This handle is the frame of long-nose locking pliers, 200,000 a year, kept in damp toolboxes and made on presses that can't close a tight tube. From the jaw pivot (x rearward, y toward the palm) it clamps a 4.86 mm jaw tang, its top falling from y = 12.1 in front to 10.8 at x = 13.2, with 4.1 mm rivets at (−8.9, 7.6) and (8.8, 6.4), the front one loaded with 1.6 kN; it holds a 4 mm pivot rivet with a 3.5 mm end at (0, 0), and meets a threaded neck at x = 81.5, y = 5.4, whose spigot is 7 mm across and 1.5 mm long. Along y = 5.4, from x = 61.5 to 77, slides a link's heel, 5.76 mm thick over its pip and rounded to a 3.78 mm radius, which presses toward the palm with 0.5 kN and must not drop out, while the neck pulls rearward with 1.3 kN and a spring hooked at (46.7, 8.4) pulls forward with 16 N.

One pressed channel can do all of this if it changes section along its length. I take 1.52 mm sheet of 16MnCr5: soft enough to curl and weld, then case-hardened, because the heel rubs on it, and nickel plated.

In front, flat cheeks stand 4.86 mm apart and fit the tang. At the front rivet each cheek bears 800 / (1.52 × 4.1) = 128 MPa. The pivot hole is 4.1 mm in one cheek and 3.5 mm in the other, to suit the stepped rivet.

Toward the rear the channel becomes a barrel 10.6 mm wide, with 3.78 mm from its axis to the inside of its back, so the heel's rounded edges bear there. Its lips leave a 5 mm slot, too narrow for the 5.76 mm heel. The slot closes to 2 mm at the neck, where the tail wraps the spigot without having to become a tube.

A 2 mm wide tab is lanced from the back and leans rearward at 45 degrees. The spring's pull draws the hook into its root.

The model, in FreeCAD:

```python
"""Fixed handle."""

import math
import FreeCAD as App
import Part
from FreeCAD import Vector

JAW_PIVOT = (0, 0)
TANG_RIVETS = [(-8.9, 7.6), (8.8, 6.4)]
SCREW_Y = 5.4
PLATE, SIDE_PLAY = 4.76, 0.1  # moving jaw and link are of one thickness (3/16 inch), and both handles fit it
RIVET_PLAY = 0.1
PIVOT_RIVET = (4, 3.5)
HOLE = PIVOT_RIVET[0] + RIVET_PLAY
RIVET = (HOLE, HOLE)  # swells until it fills the holes of tang and cheeks
FIXED_T = PLATE + SIDE_PLAY
SHEET = 1.52
WALL = 30
CHEEK = FIXED_T / 2 + SHEET
BARREL = 5.3
BACK, SLOT_X, BARREL_END, NECK_X, HANDLE_END = SCREW_Y + BARREL, 46, 78, 81.5, 89.4
SLOT_W = 5
SLOT_END_W = 2
SPIGOT_D = 7
COLLAR_D = SPIGOT_D + 2 * SHEET
FIXED_ROWS = [(-16, 13.7, -WALL, CHEEK, 2.7), (-8, 13.8, -WALL, CHEEK, 2.7), (0, 13.5, -WALL, CHEEK, 2.7),
              (13, 12.6, -WALL, CHEEK, 2.8), (24, 11.8, -24, 4.4, 3.8), (34, 11.2, -20, 4.9, 4.6),
              (48, 10.8, -17.4, BARREL, 5.2), (55, BACK, -11.8, BARREL, 5.2), (BARREL_END, BACK, -11.8, BARREL, 5.2),
              (NECK_X, SCREW_Y + COLLAR_D / 2, -COLLAR_D, COLLAR_D / 2, 4.95)]
FIXED_SIDE = [(-15.1, 16, 0), (-14.5, 3, 25), (-9, -9.7, 9.5), (9, -4, 60), (32, 0.8, 50), (51, -1.1, 0),
              (HANDLE_END, -1.1, 0), (HANDLE_END, 16, 0)]
FIXED_HANDLE_RIVETS = [(JAW_PIVOT, PIVOT_RIVET), *[(place, RIVET) for place in TANG_RIVETS]]
TAB_ROOT, TAB_L, TAB_W, TAB_ANGLE = (43.6, 10.6), 6.2, 2, 45  # lanced tab for the spring


def outline(plane, corners):
    """A closed wire with rounded corners."""
    bends = []
    for before, (x, y, radius), after in zip(corners[-1:] + corners[:-1], corners, corners[1:] + corners[:1]):
        corner = Vector(x, y, 0)
        a = (Vector(before[0], before[1], 0) - corner).normalize()
        b = (Vector(after[0], after[1], 0) - corner).normalize()
        half = a.getAngle(b) / 2
        reach = radius / math.tan(half)
        middle = corner + (a + b).normalize() * (radius / math.sin(half) - radius)
        bends.append([plane.multVec(p) for p in (corner + a * reach, middle, corner + b * reach)])
    edges = []
    last = bends[0][2]
    for (start, middle, end), corner in zip(bends[1:] + bends[:1], corners[1:] + corners[:1]):
        edges.append(Part.LineSegment(last, start).toShape())
        if corner[2]:
            edges.append(Part.Arc(start, middle, end).toShape())
        last = end
    return Part.Wire(edges)


def faired(rows, count):
    """Rows at even steps, on curves that pass through the given ones without overshooting."""
    rates = [[(q - p) / (b[0] - a[0]) for p, q in zip(a, b)] for a, b in zip(rows, rows[1:])]
    slopes = [rates[0],
              *([2 * p * q / (p + q) if p * q > 0 else 0 for p, q in zip(a, b)] for a, b in zip(rates, rates[1:])),
              rates[-1]]
    for i in range(count + 1):
        x = rows[0][0] + (rows[-1][0] - rows[0][0]) * i / count
        k = sum(row[0] < x for row in rows[1:-1])
        step = rows[k + 1][0] - rows[k][0]
        t = (x - rows[k][0]) / step
        yield [a + t * t * (3 - 2 * t) * (b - a) + step * t * (1 - t) * ((1 - t) * p - t * q)
               for a, b, p, q in zip(rows[k], rows[k + 1], slopes[k], slopes[k + 1])]


def channel(rows, inset=0):
    """The solid that a channel's outside wraps; with inset, the room inside it."""
    across = App.Rotation(Vector(1, 1, 1), 120)  # x to y, y to z
    sections = []
    for x, back, height, half, radius in faired(rows, 3 * len(rows)):
        plane = App.Placement(Vector(x, back + height / 2, 0), across)
        u, v, r = abs(height) / 2 - inset, half - inset, radius - inset
        sections.append(outline(plane, [(-u, -v, r), (u, -v, r), (u, v, r), (-u, v, r)]))
    return Part.makeLoft(sections, True, False, False, 8)


def pressing(rows, sheet, side, slot):
    """A slotted channel of one thickness, trimmed to its outline from the side."""
    plane = App.Placement(Vector(0, 0, -BARREL - 1), App.Rotation())
    trim = Part.Face(outline(plane, side)).extrude(Vector(0, 0, 2 * (BARREL + 1)))
    return channel(rows).cut(channel(rows, sheet)).cut(slot).common(trim)


def spring_tab():
    """The window that is lanced in the fixed handle's back, and the tab that is bent in from it."""
    angle = math.radians(-TAB_ANGLE)
    way = Vector(math.cos(angle), math.sin(angle), 0)
    under = Vector(way.y, -way.x, 0) * SHEET
    window_h = 2 * SHEET + 1
    window = Part.makeBox(TAB_L, window_h, TAB_W, Vector(TAB_ROOT[0], TAB_ROOT[1] - window_h / 2, -TAB_W / 2))
    root = Vector(*TAB_ROOT, -TAB_W / 2)
    profile = Part.makePolygon([root, root + under, root + under + way * TAB_L, root + way * TAB_L, root])
    tab = Part.Face(profile).extrude(Vector(0, 0, TAB_W))
    return window, tab


def cheek_holes(shank, tenon):
    """The holes in the near and the far cheek. A shoulder keeps its play; what is set fills its hole."""
    return (shank + RIVET_PLAY if shank > tenon else shank), tenon


def pierced(shell, rivets):
    handle = shell
    for place, rivet_sizes in rivets:
        for size, way in zip(cheek_holes(*rivet_sizes), (1, -1)):
            handle = handle.cut(Part.makeCylinder(size / 2, 2 * BARREL, Vector(*place, 0), Vector(0, 0, way)))
    return handle


def pierced_and_lanced(shell):
    """The fixed handle's rivet holes and spring tab."""
    window, tab = spring_tab()
    return pierced(shell, FIXED_HANDLE_RIVETS).cut(window).fuse(tab)


# slot between the curled lips, closing toward the neck
slot_corners = [(SLOT_X, -SLOT_W / 2), (BARREL_END, -SLOT_W / 2), (NECK_X, -SLOT_END_W / 2),
                (NECK_X, SLOT_END_W / 2), (BARREL_END, SLOT_W / 2), (SLOT_X, SLOT_W / 2)]
slot_profile = Part.makePolygon([Vector(x, SCREW_Y, z) for x, z in slot_corners + slot_corners[:1]])
slot = Part.Face(slot_profile).extrude(Vector(0, -4 * BARREL, 0))
shell = pressing(FIXED_ROWS, SHEET, FIXED_SIDE, slot)

result = pierced_and_lanced(shell)
Part.show(result)
```
